Behind a long slot in a robot's body stands a laser scanner. Design the lining that closes the slot off from the machinery without blocking the scanner.

Datum: the robot's axis and the floor; +y is the way that the scanner faces. The scanner is an upright cylinder of 70 mm at (0, 150), on a steel deck with its top at z 224. Its window spans z 276 to 309, and it scans 240 degrees, centred on +y. The body shell flares downward: inside, its radius is 222 mm at z 314, 225 at z 293 and 229 at z 272. Its slot is centred on z 293, 37 mm high at its ends and 41.5 at the front, and runs round the front from y 12 on each side. Below the slot, the carrier of a light strip, 222 mm in outer radius, stands on the deck up to z 242, and the lip of a light ring, 230 mm in radius inside, reaches up to z 251. Steel brackets offer M4 threads at x ±190, z 293, on faces at y 9. Frame posts reach y −5, and a shelf's flanges come down to z 323. Guests can poke fingers in. 3,000 a year.

The lining is one ABS moulding with 3 mm walls: a half-round channel with a floor, a roof and a back, open toward the shell. Its edge follows the shell's flare, 0.5 mm inside it: the radius is about 222 on the roof, 224.8 at mid-height and 228 on the floor.

The inside is 37 mm high at the back, to match the slot, so the roof stays about 3.5 mm above the scanner's window. Floor and roof open outward by 0.6 degrees, which lets the core draw out. The corners at the back have a radius of 14 mm inside and 17 outside.

The back wall lies between y 9 and 12. Seen from the scanner, the ends of the slot are 31 degrees behind its sides, so the free view is about 242 degrees.

The scanner comes up through a 73 mm hole in the floor, 1.5 mm clear all round; a slide in the mould forms it. Two 5.2 mm holes at x ±190 take the M4 screws with play for shrinkage.

Without legs, only the back holds the floor, which reaches out some 210 mm. Even if its full width of 450 mm helps (I = 450 × 3³ / 12 = 1,012 mm⁴, E = 2,300 N/mm²), a finger's push of 10 N bends the front edge down by 10 × 210³ / (3 × 2,300 × 1,012) = 13 mm or more. So seven hollow legs, moulded under the floor, catch it on the light strip's carrier. They stand 22.5 degrees apart at a radius of 221 mm and end at z 242.5, 0.5 mm above the carrier, so that they don't prop the floor up. Where they meet the floor, their walls are 1.8 mm thick, to keep sink marks faint. The slide that forms the scanner's hole forms the legs too: it takes in the floor's underside and draws down by more than 30 mm.

The worst place for a push is midway between two legs, which are 86 mm apart. Even if only the outer 40 mm of the floor carries it to them (I = 40 × 3³ / 12 = 90 mm⁴), 10 N bends the floor down by 10 × 86³ / (48 × 2,300 × 90) = 0.6 mm. The edge also lies some 12 mm outside the line between the legs, and the back is 205 mm behind that line. If half of the floor between the legs resists, 43 mm (I = 97 mm⁴), the edge tips by 10 × 12² × (205 / 4 + 12 / 3) / (2,300 × 97) = 0.4 mm. With the 0.5 mm under the legs, it sinks by 1.5 mm in all, and under 50 N by 5 × 1.0 + 0.5 = 5.5 mm. Even then the gap to the shell is only some 2 mm, and a finger stays out.

The model, in build123d:

```python
"""Slot liner."""

from functools import cache
from math import radians, tan
from build123d import *

WALL = 3.5
SEAM = 0.5
BODY_Z = 246
SILL_Z = 632
WAIST_R, BODY_TAPER, BODY_FLARE = 210, 0.006, 24.7
SLOT_Z, SLOT_H, SLOT_Y, SLOT_END_R, SLOT_DRAFT = 293, 37, 12, 14, 0.6
LINER_WALL = 3
SLOT_SCREW_X = 190
LOOSE_HOLE = 5.2  # for M4 through mouldings
SCANNER_HOLE = 73
SCANNER_Y = 150
LEG_R, LEG_FOOT_Z = 221, 242.5  # over the light strip's carrier, with 0.5 mm of play
LEG_D, LEG_BORE = 10, 7.6  # at the foot
UP = (Align.CENTER, Align.CENTER, Align.MIN)
DOWN = (Align.CENTER, Align.CENTER, Align.MAX)


def at_y(y):
    """The upright plane at y, with x and z as its own x and y; it faces -y."""
    return Plane.XZ.offset(-y)


def both(points):
    """The points and their mirror images across x = 0."""
    return [(side * p[0], *p[1:]) for p in points for side in (1, -1)]


def pegs(plane, points, d, length, mode=Mode.ADD):
    """Cylinders that stand on a plane, or hang under it if the length is negative."""
    with Locations(plane):
        with Locations(*points):
            Cylinder(d / 2, abs(length), align=UP if length > 0 else DOWN, mode=mode)


def holes(plane, points, d, depth):
    pegs(plane, points, d, depth, Mode.SUBTRACT)


def body_r(z):
    """The body's outer radius at height z: a slight taper, and a cubic flare that grows downward from SILL_Z."""
    return WAIST_R + BODY_TAPER * (SILL_Z - z) + BODY_FLARE * max(0, (SILL_Z - z) / (SILL_Z - BODY_Z)) ** 3


@cache
def body_skin(inset, facing=-90):
    with BuildPart() as skin:
        for z in range(BODY_Z - 40, 1000, 95):
            with BuildSketch(Plane.XY.offset(z).rotated((0, 0, facing + 180))):
                Circle(body_r(z) - inset)
        loft()
    return skin.part


@cache
def scanner_slot(grow):
    flare = 260 * tan(radians(SLOT_DRAFT))
    back, half = SLOT_Y - grow, SLOT_H / 2 + grow
    with BuildPart() as slot:
        with BuildSketch(Plane.YZ) as section:
            Polygon((back, SLOT_Z - half), (back + 260, SLOT_Z - half - flare), (back + 260, SLOT_Z + half + flare), (back, SLOT_Z + half), align=None)
            fillet(section.vertices().group_by(Axis.X)[0], SLOT_END_R + grow)
        extrude(amount=300, both=True)
    return slot.part


def floor_legs():
    """Hollow legs under the floor. They are drawn too long: the floor closes their bores, and the slot trims their tops."""
    length = SLOT_Z - SLOT_H / 2 - LEG_FOOT_Z
    draft = length * tan(radians(SLOT_DRAFT))
    with BuildPart() as legs:
        with Locations((0, 0, LEG_FOOT_Z)):
            with PolarLocations(LEG_R, 7, 22.5, 135, endpoint=True):
                Cone(LEG_D / 2, LEG_D / 2 + draft, length, align=UP)
                Cone(LEG_BORE / 2, LEG_BORE / 2 - draft, length, align=UP, mode=Mode.SUBTRACT)
    return legs.part


with BuildPart() as liner:
    add(floor_legs())
    add(scanner_slot(LINER_WALL))
    add(body_skin(WALL + SEAM, 90), mode=Mode.INTERSECT)
    add(scanner_slot(0), mode=Mode.SUBTRACT)
    holes(Plane.XY.offset(SLOT_Z), [(0, SCANNER_Y)], SCANNER_HOLE, -40)
    holes(at_y(SLOT_Y + 1), both([(SLOT_SCREW_X, SLOT_Z)]), LOOSE_HOLE, 10)

result = liner.part
```
